This is the side wall of a box girder at the caster end of a 10 t cart. Lengths run from the cart's middle, heights from the floor.

- At 650 it butts against the middle wall, which stands from 150 to 470.
- The top plate's underside is at 470 throughout.
- A caster is bolted under a pad that reaches from 1,860 to 2,340, with its underside at 397 and its top at 437. It pushes up with at most 65 kN, when a crane lands work on the corner.
- The end channel's inner face is at 2,607. The channel stands from 345 to 485.
- The caster turns fully about 2,100. Its wheels sweep a radius of 395 at 150 high, narrowing to 260 at 300 high.

A bent plate will close the girder underneath, along the wall's lower edge. Each cart takes four, so 160 a year.

Full depth is possible only clear of the wheels. I keep the lower edge at 150 as far as 1,465, then let it rise at 30 degrees to 378 at the pad. At the wheels' widest sweep, 1,705 from the middle, the edge is already at 289, well above the axle's height. The corner where the slope begins is rounded to 30.

The wall then steps up and stands on the pad's top. The caster's 65 kN thus enters by compression, not through a weld in shear. Only 33 of height is left there, so pad and top plate do most of the bending work.

Beyond the pad the edge drops to 409 and runs on to the end channel. The whole outline is one laser cut in 10 mm S235.

The model, in build123d:

```python
"""Caster web."""

import math
from build123d import *

LENGTH = 5250
DECK_TOP = 500
SIDES = (-1, 1)
SWIVEL_Y = -2100
MAT_T = 5
DECK_T = 10
PLATE_TOP = DECK_TOP - MAT_T
FRAME_TOP = PLATE_TOP - DECK_T
CHANNEL_T = 8
BODY_END = LENGTH / 2 - 10  # the deck overhangs the ends
GIRDER_LOW = 150
WEB_T = 10
FLANGE_T = 15
WEB_TOP = FRAME_TOP - FLANGE_T
WEB_JOINT = 650
WEB_END = BODY_END - CHANNEL_T
CASTER_KNEE_Y = 1465
KNEE_ANGLE = 30
KNEE_R = 30
CASTER_D = 300
FORK_LOW = CASTER_D + 6
FORK_T = 30
FORK_SEAT = (270, 3)
SLEW_B = 40
SLEW_TOP = FORK_LOW + FORK_T + FORK_SEAT[1] + SLEW_B
SWIVEL_PAD_T = 26
SWIVEL_RECESS = 6
SWIVEL_PAD_LOW = SLEW_TOP - SWIVEL_RECESS
CASTER_PAD_L = 480
CASTER_PAD_T = 40
SWIVEL_SEAT_DEEP = 2
SWIVEL_SEAT_Z = SWIVEL_PAD_LOW + SWIVEL_PAD_T
CASTER_PAD_LOW = SWIVEL_SEAT_Z - SWIVEL_SEAT_DEEP
CASTER_PAD_ENDS = [a * CASTER_PAD_L / 2 - SWIVEL_Y for a in SIDES]  # from the cart's middle
CASTER_EDGE = CASTER_PAD_LOW + 12


def end_web(bends, tail):
    """x runs from the butt joint toward the cart's end, y up from the girder's underside. The lower edge is round where the knee bends."""
    corners = [(WEB_JOINT, GIRDER_LOW), *bends, *tail, (WEB_END, WEB_TOP), (WEB_JOINT, WEB_TOP)]
    with BuildPart() as web:
        with BuildSketch() as outline:
            Polygon(*[(y - WEB_JOINT, z - GIRDER_LOW) for y, z in corners], align=None)
            fillet(outline.vertices().filter_by_position(Axis.X, 1, bends[-1][0] + 1 - WEB_JOINT), KNEE_R)
        extrude(amount=WEB_T)
    return web.part


(near, far), seat = CASTER_PAD_ENDS, CASTER_PAD_LOW + CASTER_PAD_T
slope_end = GIRDER_LOW + (near - CASTER_KNEE_Y) * math.tan(math.radians(KNEE_ANGLE))

result = end_web([(CASTER_KNEE_Y, GIRDER_LOW)], [(near, slope_end), (near, seat), (far, seat), (far, CASTER_EDGE), (WEB_END, CASTER_EDGE)])
```
